- Soft front ring of a fire nozzle: it takes knocks, and breaks the water into fog.
- It sits on a sliding metal sleeve. Datum: the sleeve's shoulder, 122 mm in diameter. Ahead of it the sleeve is 118 mm in diameter and 84 mm long.
- An actuator's rod ends 1 mm behind the shoulder, so there is no room there.
- Fog setting: a cone of water, 113° wide, crosses the 64 mm radius between 89 and 100 mm ahead of the datum, at up to 49 m/s. It should be split into many streams. In this setting the head of the baffle's steel screw, on the nozzle's axis, reaches 100 mm ahead of the datum.
- Jet setting: the water leaves within a 50 mm radius and must not be touched.
- Hot, wet and sooty, with foam agent in the water; bumped against walls.
- 100 pieces a year.

The water cone tells where the teeth go. Thirty of them stand in a crown between the 64 and 80 mm radii, from 86 to 104 mm ahead of the shoulder, so the sheet's whole thickness meets the crown. Each is 7 mm wide with a gap of about 8 mm at mid-radius, which cuts the sheet into thirty streams. The jet, within 50 mm, passes inside them untouched.

The fog setting also sets the teeth's length. Teeth 12 mm long would end 98 mm ahead of the shoulder: the front 2 mm of the sheet would pass over them uncut, and the baffle's screw would stand 2 mm ahead of them, so a square bump against a wall would land on steel. At 18 mm they end 4 mm past both, and such a bump meets rubber first.

Behind the teeth a rim of 166 mm diameter and 18 mm width takes a knock from the side before the sleeve does. Twelve ribs, 12 mm thick, back the rim without making the whole ring solid.

EPDM stands hot water and weather, and gives way in a knock where metal would dent. The body widens toward the rim's rear edge, and the teeth point forward. So a two-part mould can part at that edge and needs no slides. The 118 mm bore sits on the sleeve and is glued along its length.

The model, in FreeCAD:

```python
"""Bumper. Ribbed rubber ring with a crown of fog teeth. z points forward along the jet; the sleeve's shoulder lies at z = 412."""

import FreeCAD as App
import Part
from FreeCAD import Vector

BUMPER_Z = (412, 510)
ORIGIN = Vector(0, 0, 0)
AXIS = Vector(0, 0, 1)


def turned(profile):
    """Revolves (diameter, z) corners about the z axis."""
    points = [Vector(d / 2, 0, z) for d, z in profile]
    half = Part.Face(Part.makePolygon(points + points[:1]))
    return half.revolve(ORIGIN, AXIS, 360)


def prism(corners, y0, y1):
    """Extrudes a flat face through (x, z) corners from y0 to y1."""
    points = [Vector(x, y0, z) for x, z in corners]
    return Part.Face(Part.makePolygon(points + points[:1])).extrude(Vector(0, y1 - y0, 0))


low, high = BUMPER_Z
ring = turned([(118, low), (134, low), (144, high - 38), (166, high - 30), (166, high - 14), (162, high - 12), (124, high - 12), (118, high - 14)])

rib = prism([(64, low + 6), (72, low + 6), (76, low + 14), (81, high - 28), (64, high - 28)], -6, 6)
ribs = [rib.rotated(ORIGIN, AXIS, 30 * k + 5) for k in range(12)]

tooth = Part.makeBox(16, 7, 18, Vector(72 - 16 / 2, -7 / 2, high - 12))  # the teeth end 6 past high, ahead of the fog's sheet and the baffle's screw
teeth = [tooth.rotated(ORIGIN, AXIS, 360 / 30 * k) for k in range(30)]

bumper = ring.multiFuse(ribs + teeth).removeSplitter()

result = bumper
Part.show(result)
```
